A tow tractor's hitch must come off its frame as one unit. You are designing its base, 60 a year.

Datum: the centre of four M20 threads in the tractor's flat rear plate, 160 apart across and 100 apart in height. The hitch pin's axis stands 120 behind that plate. Two horizontal jaws, 25 thick and 116 wide, end on your piece with their middles 57.5 above and below the datum. Between them end two guide plates, 110 wide and 30 thick, 18 above and below; farther back these spread to about 280 wide. All four are of weldable structural steel and are joined to it for good.

The pin pulls with up to 30 kN, straight back or sideways. The screws must be reachable with a key from behind. A cable passes 130 to the left of the datum and 125 below it; nothing else stands within 200. Outdoors, with frequent knocks.

Sideways pull is the worst case: 30 kN x 120 mm = 3.6 kN m, or about 11 kN on each screw of the loaded pair. From jaw edge to screw is 22 mm, so the plate bends there with 11.25 kN x 22 mm over 85 x 25² / 6 mm³, about 28 MPa. Straight pull gives less.

The plate is 25 mm S355, the jaws' own thickness, which suits their welds. Plasma cuts the outline, and the four 22 mm holes are drilled for position.

At 230 x 170 mm it leaves 35 mm from each hole's centre to both edges. The screw heads, 30 mm across, clear the jaws by 7 mm and pass the spread guide plates by 2 mm, so a key goes straight in from behind. The holes leave 1 mm of play, so the welds on the jaws' sides may reach out 5 mm at most, or the heads would land on them. The corners are rounded to 15 mm, and the piece is tumbled before welding and painting.

The part in build123d (millimetres):

```python
"""Hitch plate. The origin is the middle of the hitch pin, 120 behind the brief's datum; x forward, y left, z up."""

from math import radians, sin, tan
from build123d import *

UP = (0, 0, 1)
AFT = (-1, 0, 0)
LEFT = (0, 1, 0)
SIDES = (-1, 1)
CUT = Mode.SUBTRACT
CLEAR = {3: 3.4, 4: 4.5, 5: 5.5, 6: 6.6, 8: 9, 10: 11, 12: 13.5, 14: 15.5, 16: 17.5, 20: 22}
REAR_X = -520
HITCH_X = -640
HITCH_Z = 380
JAW_T = 25
HITCH_FLANGE = (160, 100)  # four M20, the usual drawbar coupling flange


def at(x, y, z, way=UP, across=None):
    """A place whose z axis points the given way."""
    return Plane((x, y, z), x_dir=across, z_dir=way).location


def grid(length, width, z=0):
    return [Pos(a * length / 2, b * width / 2, z) for a in SIDES for b in SIDES]


def on(frames, places):
    """Each of the places in each of the frames."""
    return [f * p for f in frames for p in places]


def sunk(places, depth, turned=False):
    """The places moved into the work; turned round, for a nut on the far side."""
    return [p * Pos(0, 0, -depth) * Rot(180 * turned, 0, 0) for p in places]


def outline(points):
    """A face through the corners (u, v); a third number rounds that corner."""
    spots, runs = [Vector(p[0], p[1]) for p in points], []
    for k, (here, point) in enumerate(zip(spots, points)):
        if len(point) < 3 or not point[2]:
            runs.append([here])
            continue
        back, ahead = (spots[k - 1] - here).normalized(), (spots[(k + 1) % len(spots)] - here).normalized()
        half, r = radians(back.get_angle(ahead)) / 2, point[2]
        runs.append([here + back * (r / tan(half)), here + (back + ahead).normalized() * (r / sin(half) - r), here + ahead * (r / tan(half))])
    edges = []
    for run, following in zip(runs, runs[1:] + runs[:1]):
        if len(run) == 3:
            edges.append(Edge.make_three_point_arc(*run))
        if (run[-1] - following[0]).length > 1e-6:
            edges.append(Edge.make_line(run[-1], following[0]))
    return Face(Wire(edges))


def panel(u0, u1, v0, v1, r=0):
    return outline([(u0, v0, r), (u1, v0, r), (u1, v1, r), (u0, v1, r)])


def prism(face, plane, start, end, mode=Mode.ADD):
    return extrude(plane.offset(start) * face, end - start, dir=plane.z_dir, mode=mode)


def holes(places, d, depth, start=0):
    """Plain holes, from start to start + depth under each place."""
    with Locations(*sunk(places, start + depth / 2)):
        Cylinder(d / 2, depth, mode=CUT)


HITCH = Pos(HITCH_X, 0, HITCH_Z)
HITCH_SCREWS = on([at(REAR_X - JAW_T, 0, HITCH_Z, AFT, LEFT)], grid(*HITCH_FLANGE))

with BuildPart() as p:
    prism(panel(-115, 115, -85, 85, 15), Plane.YZ, REAR_X - HITCH_X - JAW_T, REAR_X - HITCH_X)
    holes(on([HITCH.inverse()], HITCH_SCREWS), CLEAR[20], JAW_T)

result = p.part
```
